- Top of a freezer's shell, carrying the cooling machinery; foam below.
- Datum, mm: x from centre to hinge side, y back from the front, depths from the top.
- Side panels: inner faces 709.2 apart, front flanges 628 apart; shell 775 deep.
- Front: magnetic gasket 31 down; plastic strip snaps on the edge 42 down.
- Cooling set, 16 kg: M8 at (±145, 205/575).
- Upper hinge, 89 N m: M6 at (335, 15), (285, 15), (294, 106), into a tapped plate below.
- 4.2 tapping screws: covers (±322, 130/387.5/645); baffle (±250, 160); keeper (-263, 16/36); inverter (195, 308/492).
- Pipes arrive from behind, fixed to the liner: 9.5 at x 85 and 147, 2 at x 109 and 141; y 750.
- Lead grommets, 20: (-280, 690), (215, 260).
- Rear: 4 mm panel fixings x 0, ±240, 13 down; M8 wall ties x ±285, 17 down.
- Earths: (230, 640/670/700).
- 3,000 yearly.

The pipes decide the rear edge. They are already fixed to the liner when it slides in from behind, so closed holes could not pass them. Two slots, 35 and 17 mm wide, run 32 mm in from the back and right through the rear flange. They leave at least 2.2 mm round the pipes and 24 mm of sheet between them.

The rest is a tray of 1.9 mm DC01 steel, laser-cut and folded. Its 22 mm side flanges are spot-welded to the side panels. The 42 mm front flange is the magnets' seat.

The cooling set bolts to M8 rivet nuts in 11.2 mm holes: foam closes the underside, and the sheet alone would give 1.9 / 1.25 = 1.5 turns of thread. The wall-tie nuts clamp the rear flange and the back panel together.

Tapping screws need only 3.6 mm pilot holes. The earth studs are welded on and masked from the powder coat.

The part in OpenSCAD (millimetres):

```openscad
// Roof.

$fn = 96;
eps = 0.01;

T = 0.91;
T_TRAY = 1.9;
PILOT = 3.6;
M6_CLEAR = 6.6;
GROMMET_HOLE = 20;
RIVET_HOLE = 4.3;
M8_NUT_HOLE = 11.2;
W = 711;
D = 775;
BOTTOM = 63;
TOP = 1638;
IN_W = 610;
IN_H = 1473;
FRAME = 9;  // from the chamber wall to the steel front flange
FLANGE = 22;
REAR_FLANGE = 30;
LEAD_X = -280;  // ways through the roof
LEAD_Y = 690;
HEATER_X = 215;
HEATER_Y = 260;
CASTOR_X = 318;
CASTOR_Y = 82;
CASTOR_PITCH = 48;
UPPER_HOLES = [[335, 15], [285, 15], [CASTOR_X - CASTOR_PITCH / 2, CASTOR_Y + CASTOR_PITCH / 2]];  // far apart, for the stop's torque
LOCK_X = -263;
RISER_Y = 750;
UNIT_D = 430;
UNIT_Y = 390;
STUB_X = 147;
INLET_X = 85;
RETURN_X = 109;
BAFFLE_Y = UNIT_Y - UNIT_D / 2 - 2;

function spots(xs, ys) = [for (x = xs, y = ys) [x, y]];
function both(size) = [-size, size];

INVERTER = [195, 400];
ROOF_GROMMETS = [[LEAD_X, LEAD_Y], [HEATER_X, HEATER_Y]];
TRAY_RIVETS = spots([-240, 0, 240], [13]);  // x and height on the rear flange
FOOT_SCREWS = spots(both(322), [130, D / 2, D - 130]);
BAFFLE_SCREWS = spots(both(250), [BAFFLE_Y - 13]);
KEEPER_SCREWS = spots([LOCK_X], [16, 36]);
INVERTER_SCREWS = [for (y = both(92)) INVERTER + [0, y]];
ROOF_SCREWS = concat(FOOT_SCREWS, BAFFLE_SCREWS, KEEPER_SCREWS, INVERTER_SCREWS);
RIVET_NUTS = spots(both(145), [UNIT_Y - 185, UNIT_Y + 185]);
WALL_TIES = spots(both(285), [17]);  // M8, where the installer ties the cabinet to the wall against tipping

function arc(centre, r, from, to, steps = 24) =
    [for (i = [0 : steps])
        let (a = from + (to - from) * i / steps)
        centre + r * [cos(a), sin(a)]];

// Section of a sheet with a flange up at each end, bent to an inner radius of t.
module folded(start, end, start_flange, end_flange, t) {
    a = [start + 2 * t, 2 * t];
    b = [end - 2 * t, 2 * t];
    polygon(concat(
        [[start, start_flange]],
        arc(a, 2 * t, 180, 270),
        arc(b, 2 * t, 270, 360),
        [[end, end_flange], [end - t, end_flange]],
        arc(b, t, 360, 270),
        arc(a, t, 270, 180),
        [[start + t, start_flange]]
    ));
}

// Holes at places of the product, seen from above; the roof lies upside down, so x turns over.
module pierce(places, d) {
    for (p = places)
        translate([-p[0], p[1], -eps])
            cylinder(d = d, h = T_TRAY + 2 * eps);
}

// Holes through the rear flange.
module pierce_rear(places, d) {
    for (p = places)
        translate([-p[0], D + eps, p[1]])
            rotate([90, 0, 0])
                cylinder(d = d, h = T_TRAY + 2 * eps);
}

module tray() {
    t = T_TRAY;
    lip = (TOP - BOTTOM - IN_H) / 2 - FRAME;
    x = W / 2 - T;
    mouth = IN_W / 2 + FRAME - 0.1;

    translate([0, D - 2 * t, 0])
        rotate([90, 0, 0])
            linear_extrude(D - 4 * t)
                folded(-x, x, FLANGE, FLANGE, t);
    translate([-mouth, 0, 0])
        rotate([90, 0, 90])
            linear_extrude(2 * mouth)
                folded(0, D, lip, REAR_FLANGE, t);
}

module rear_slot(left, right) {
    r = 3;
    translate([-(left + right) / 2, D, -eps])
        linear_extrude(REAR_FLANGE + 2 * eps)
            offset(r)
                square([right - left - 2 * r, 2 * (D - RISER_Y + 7) - 2 * r], center = true);
}

module roof() {
    difference() {
        tray();
        pierce(UPPER_HOLES, M6_CLEAR);
        pierce_rear(TRAY_RIVETS, RIVET_HOLE);
        pierce(ROOF_SCREWS, PILOT);
        pierce(RIVET_NUTS, M8_NUT_HOLE);
        pierce_rear(WALL_TIES, M8_NUT_HOLE);
        pierce(ROOF_GROMMETS, GROMMET_HOLE);
        // the evaporator's two ends and the capillary slide in from the back
        rear_slot(INLET_X - 7, RETURN_X + 4);
        rear_slot(STUB_X - 10, STUB_X + 7);
    }
}

roof();
```
